All supplies and signals enter the load port from the tool's side through one small panel. It closes a window in the port plate, 82 mm wide and 88 mm high with 7 mm corners. It is fitted from the room side against a spacer frame, so its outer face lies 16 mm in front of the plane where port and tool meet. No socket may cross that plane.

It carries:
- four units with M12 threads and nuts 18 mm across flats: 24 V, air, vacuum and robot interlock. They stand up to 14 mm out.
- a D-sub 25, rear shell 41.3 × 10.7 mm, screws 47 mm apart
- a D-sub 9, rear shell 19.3 × 10.7 mm, screws 25 mm apart

From the window's centre there is room for 64 mm to each side and 60 mm up and down. The outer face sees clean air and is wiped with isopropanol. Plugs and hoses are pushed in and pulled out by hand. 400 a year.

Six openings in a flat sheet make this a laser job with no bend. I use 2 mm stainless 304 and passivate it, so there is no coating for plugs to scratch off on the clean side.

The panel measures 112 × 104 mm and laps the window by 15 mm at the sides and 8 mm above and below. Four 4.5 mm holes at ±50 and ±44 mm take its screws beside the window.

The sockets stand in three rows. The D-sub 25 is at the top. The D-sub 9 and the interlock share the middle. Power, air and vacuum lie below at 28 mm pitch, which leaves 7 mm between the corners of their nuts. The longest socket stands out 14 mm and ends 2 mm short of the tool.

The M12 holes are 12.3 mm. Each D-sub opening is 1.2 mm wider than its shell and 11.4 mm high. A 3.1 mm slot runs across it, and the slot's ends take the two screws.

CAD program (OpenSCAD, mm):

```openscad
// Connector panel, from the window's centre, as seen from the room: y is up, z = 0 is the outer face and z runs into the room.

$fn = 96;

SIDES = [-1, 1];
CLEAR_M4 = 4.5;  // ISO 273 medium
CORNER_R = 3;  // outside corners
SOCKET_PANEL = [112, 104];
SOCKET_T = 2;
SOCKET_SCREWS = [for (a = SIDES, b = SIDES) [a * 50, b * 44]];
DSUBS = [[30, 47, 41.3], [5, 25, 19.3]];  // 25 and 9 pins: height on the panel, screw spacing, rear shell (IEC 60807-3)
DSUB_PLAY = 1.2;
DSUB_OPENING = [11.4, 1.5];  // height, corner radius
DSUB_HOLE = 3.1;
INLETS = [[-28, -25], [0, -25], [28, -25], [-28, 5]];  // 24 V, air, vacuum, robot interlock
PANEL_HOLE = 12.3;

module centred(w, h, r) {
    offset(r = r)
        square([w - 2 * r, h - 2 * r], center = true);
}

module drill(points, d) {
    for (p = points)
        translate(p)
            circle(d = d);
}

module slot(spacing, d) {
    hull()
        for (side = SIDES)
            translate([side * spacing / 2, 0])
                circle(d = d);
}

module dsub(spacing, shell) {
    centred(shell + DSUB_PLAY, DSUB_OPENING[0], DSUB_OPENING[1]);
    slot(spacing, DSUB_HOLE);
}

module connector_panel() {
    linear_extrude(height = SOCKET_T)
        difference() {
            centred(SOCKET_PANEL[0], SOCKET_PANEL[1], CORNER_R);
            drill(SOCKET_SCREWS, CLEAR_M4);
            drill(INLETS, PANEL_HOLE);
            for (d = DSUBS)
                translate([0, d[0]])
                    dsub(d[1], d[2]);
        }
}

connector_panel();
```
